Please design the supply contact of a 400 A off-load knife switch: the cable or bar bolts to one end, the blade closes over the other. There are six in a switch, 36,000 a year.

Heights are from the mounting plate's back, distances outward from the support's centreline. The M12 terminal is 35 mm out and 74 mm high. The support grips both faces of a 4 mm bar over 13 mm each side of centre, up to 84 mm high. It has 3.2 mm rivet holes on centre at 64 and 79.5 mm, and a 3.2 mm pip 4 mm inward at 72 mm.

The blade comes straight down towards the plate. Its jaw spans 14 mm inward to 5 mm outward. Two contact lines, 96 to 116 mm high, stand 3.5 mm apart when open and press with 118 N each when closed. Stay below 119.5 mm, where the blade's back stop passes. Contacts are greased, with a friction angle near 9°; closing must be light.

Current, contact pressure and an easy entry decide this piece. ETP copper, 4 mm thick to suit the support, is blanked in one piece from terminal to tongue, so there is no joint to heat up. The lug is 31.5 mm wide: 126 mm², or 400/126 = 3.2 A/mm². Its upper outer corner is cut off.

The bar narrows to a 20 mm tongue, just wider than the 19 mm jaw. There the density is 400/80 = 5 A/mm², but only over the short height where the current passes into the blade.

Both faces of the tongue are bevelled at 12° over the last 4.5 mm. The end is then 2.1 mm thick and enters the 3.5 mm gap freely. Spreading the jaw takes 2 × 118 × tan(12° + 9°) = 91 N; a 30° bevel would need 191 N. The flat reaches 114 mm, so 18 mm of each 20 mm contact line lies on it.

The bevels are ground before tinning, so the tin covers them too.

The part in build123d (millimetres):

```python
"""Fixed contact."""

import math
from build123d import *

RIVET_HOLE = 3.2
STIRRUP_W = 26
PIP_AT = (-4, 72)
PIP_D = 3.2
LUG_W, LUG_HOLE = 31.5, 13
BAR_W, BAR_T, LUG_Y, LUG_X = 30, 4, 74, 35
LUG_CHAMFER, TONGUE_W, TONGUE_NECK, TONGUE_Y, POST_RIVETS = (11, 17), 20, 107, 118.5, (64, 79.5)
BEVEL_L, BEVEL_ANGLE = 4.5, 12  # a flat lead-in, so that spreading the jaw takes only 91 N


def outline(corners):
    """A face from its corners, (x, y, radius)."""
    with BuildSketch() as face:
        with BuildLine():
            FilletPolyline([c[:2] for c in corners], radius=[c[2] for c in corners], close=True)
        make_face()
    return face.sketch


LUG_LOW, LUG_TOP, LUG_END = LUG_Y - LUG_W / 2, LUG_Y + LUG_W / 2, LUG_X + LUG_W / 2
CONTACT_CORNERS = [(-BAR_W / 2, LUG_LOW, 2), (LUG_END, LUG_LOW, 2), (LUG_END, LUG_TOP - LUG_CHAMFER[1], 2), (LUG_END - LUG_CHAMFER[0], LUG_TOP, 2),
                   (STIRRUP_W / 2, LUG_TOP, 2), (TONGUE_W - BAR_W / 2, TONGUE_NECK, 2), (TONGUE_W - BAR_W / 2, TONGUE_Y, 2), (-BAR_W / 2, TONGUE_Y, 2)]
CONTACT_HOLES = [(LUG_X, LUG_Y, LUG_HOLE), *[(0, y, RIVET_HOLE) for y in POST_RIVETS]]


def pierced(corners, holes, thickness):
    """A flat stamping from its corners (x, y, radius) and its holes (x, y, diameter)."""
    with BuildPart() as piece:
        with BuildSketch():
            add(outline(corners))
            for x, y, d in holes:
                with Locations((x, y)):
                    Circle(d / 2, mode=Mode.SUBTRACT)
        extrude(amount=thickness)
    return piece.part


BEVEL_H = BEVEL_L * math.tan(math.radians(BEVEL_ANGLE))

with BuildPart() as contact:
    add(pierced(CONTACT_CORNERS, [*CONTACT_HOLES, (*PIP_AT, PIP_D)], BAR_T))
    with BuildSketch(Plane.YZ):
        Polygon((0, 0), (TONGUE_Y - BEVEL_L, 0), (TONGUE_Y, BEVEL_H), (TONGUE_Y, BAR_T - BEVEL_H), (TONGUE_Y - BEVEL_L, BAR_T), (0, BAR_T), align=None)
    extrude(amount=LUG_END, both=True, mode=Mode.INTERSECT)

result = contact.part
```
